We need a cover that keeps cooling air on the fins around the middle of a blower casing. Take the casing's front joint as zero, measure backward, and count angles from the top, clockwise as seen from the front. The fins run from 0 to 94 mm, their tips lie at 212 mm radius, and they fill the arc from -80° to +145°. Air arrives from behind, over a neighbouring casing whose fins reach only 190 mm radius, and leaves at the front.

The casing has four M4 threads in thicker fins, at 7 and 87 mm, at -64.3° and +141.4°. A port flange begins at -86°, so stop short of it. Nothing in front of the casing is in the way when the cover goes on. The only load is the fan's air; the casing may reach 110 °C. Quantity: 3,000 a year.

This is a shell with almost no load, so 1 mm DC01 sheet is enough. It is laser-cut flat, holes included, then rolled to 212 mm inside radius so that it lies on the fin tips. No forming tool is needed.

It covers -82° to +144°, which takes in nearly all the fins and ends before the port flange. That is more than half a circle, so it slides on from the front.

The width is 110 mm. It starts 2 mm ahead of the fins and runs 14 mm past them at the back, where the step down to 190 mm radius leaves a 22 mm high mouth to catch the fan's air. Four 5 mm holes, 9 and 89 mm from the front edge, meet the M4 threads with 1 mm of play for the rolling tolerance. Paint protects the steel.

CAD program (FreeCAD, mm):

```python
"""Cowl.

x points up, and z runs backward from the cowl's front edge, 2 mm ahead of the casing's front joint.
FRONT_JOINT, REAR_JOINT, COWL_FRONT and COWL_SCREWS_AT count from the blower's front face, 30 mm ahead of that joint.
"""

from math import cos, radians, sin

import FreeCAD as App
import Part
from FreeCAD import Vector

CLEAR = {4: 5, 5: 5.5, 6: 6.6, 8: 9, 10: 11}
FRONT_JOINT = 30
REAR_JOINT = 124
COOLER_PITCH = 360 / 112
COOLER_R = 212
COWL_FRONT, COWL_W, COWL_T, COWL_FROM, COWL_TO = 28, 110, 1, -82, 144
COWL_RIBS, COWL_SCREW_IN = (-20, 44), 7
COWL_SCREWS_AT = FRONT_JOINT + COWL_SCREW_IN, REAR_JOINT - COWL_SCREW_IN


def around(r, angle, z=0):
    return Vector(r * cos(radians(angle)), r * sin(radians(angle)), z)


profile = Part.Face(Part.makePolygon([
    around(COOLER_R, COWL_FROM),
    around(COOLER_R + COWL_T, COWL_FROM),
    around(COOLER_R + COWL_T, COWL_FROM, COWL_W),
    around(COOLER_R, COWL_FROM, COWL_W),
    around(COOLER_R, COWL_FROM),
]))
cowl = profile.revolve(Vector(0, 0, 0), Vector(0, 0, 1), COWL_TO - COWL_FROM)

screws = [
    Part.makeCylinder(
        CLEAR[4] / 2,
        6,
        around(COOLER_R - 3, k * COOLER_PITCH, x - COWL_FRONT),
        around(1, k * COOLER_PITCH),
    )
    for k in COWL_RIBS
    for x in COWL_SCREWS_AT
]
cowl = cowl.cut(screws)

result = cowl
Part.show(result)
```
